Two body plates of a small quadcopter are held 3 mm apart by the arm roots at front and rear. Between those, on each side, two M2 screws 10.8 mm apart in the fore-and-aft direction also pull the plates together, and without support the plates would bend there. This part fills the gap at both screws. An air window begins 3.5 mm inboard of the screw line, and motor wires pass 4.8 mm outboard of it. It is laid loose on the lower plate during assembly, before the upper one covers it, so it should be easy to place and stay put. The aircraft takes one on each side, 800 a year in all.

One piece over both screws is easier to lay down than two loose washers, and it cannot turn once the screws are in. It is routed from the same 3 mm 7075-T6 sheet as an arm would be, so the gap stays even along the body and the screws clamp metal against metal.

The ends are round, 3.3 mm in radius, about 2.2 mm holes. That leaves 2.2 mm of metal round each screw and keeps the piece 0.2 mm clear of the air window and 1.5 mm clear of the wires. Between the ends the sides are hollowed to a 4 mm waist, because only the metal near the screws carries the clamping force. The outline is symmetrical end to end and side to side, so it fits any way round.

The model, in FreeCAD:

```python
"""Plate spacer. Fills the gap between the lower plates at the middle standoff and the rear stack screw."""

import FreeCAD as App
import Part
from FreeCAD import Vector
from math import acos, atan2, cos, hypot, pi, sin

SIDES = (1, -1)
M2_CLEAR = 2.2
ARM_T = 3
MID_POST = (10, -13.2)
SHIM_R = 3.3
STACK_Y = -34
STACK_PITCH = 20
STACK_HOLES = [(s * STACK_PITCH / 2, STACK_Y + e * STACK_PITCH / 2) for s in SIDES for e in SIDES]


def contour(circles):
    """The face inside a band laid anticlockwise round circles (x, y, r); a negative radius is a hollow."""
    def point(circle, a):
        x, y, r = circle
        return Vector(x + r * cos(a), y + r * sin(a), 0)

    following = circles[1:] + circles[:1]
    angles = []
    for (x0, y0, r0), (x1, y1, r1) in zip(circles, following):
        angles.append(atan2(y1 - y0, x1 - x0) - acos((r0 - r1) / hypot(x1 - x0, y1 - y0)))
    edges = []
    for c0, c1, a, a_next in zip(circles, following, angles, angles[1:] + angles[:1]):
        # the band turns left round a circle and right round a hollow
        turn = (a_next - a) % (2 * pi)
        if c1[2] < 0:
            turn -= 2 * pi
        start, end = point(c0, a), point(c1, a)
        edges.append(Part.LineSegment(start, end).toShape())
        edges.append(Part.Arc(end, point(c1, a + turn / 2), point(c1, a_next)).toShape())
    return Part.Face(Part.Wire(edges))


SHIM_PITCH = MID_POST[1] - STACK_HOLES[0][1]

spacer = contour([
    (0, 0, SHIM_R), (6, SHIM_PITCH / 2, -4), (0, SHIM_PITCH, SHIM_R), (-6, SHIM_PITCH / 2, -4)
]).extrude(Vector(0, 0, ARM_T))
for y in (0, SHIM_PITCH):
    spacer = spacer.cut(Part.makeCylinder(M2_CLEAR / 2, ARM_T + 2, Vector(0, y, -1)))

result = spacer
Part.show(result)
```
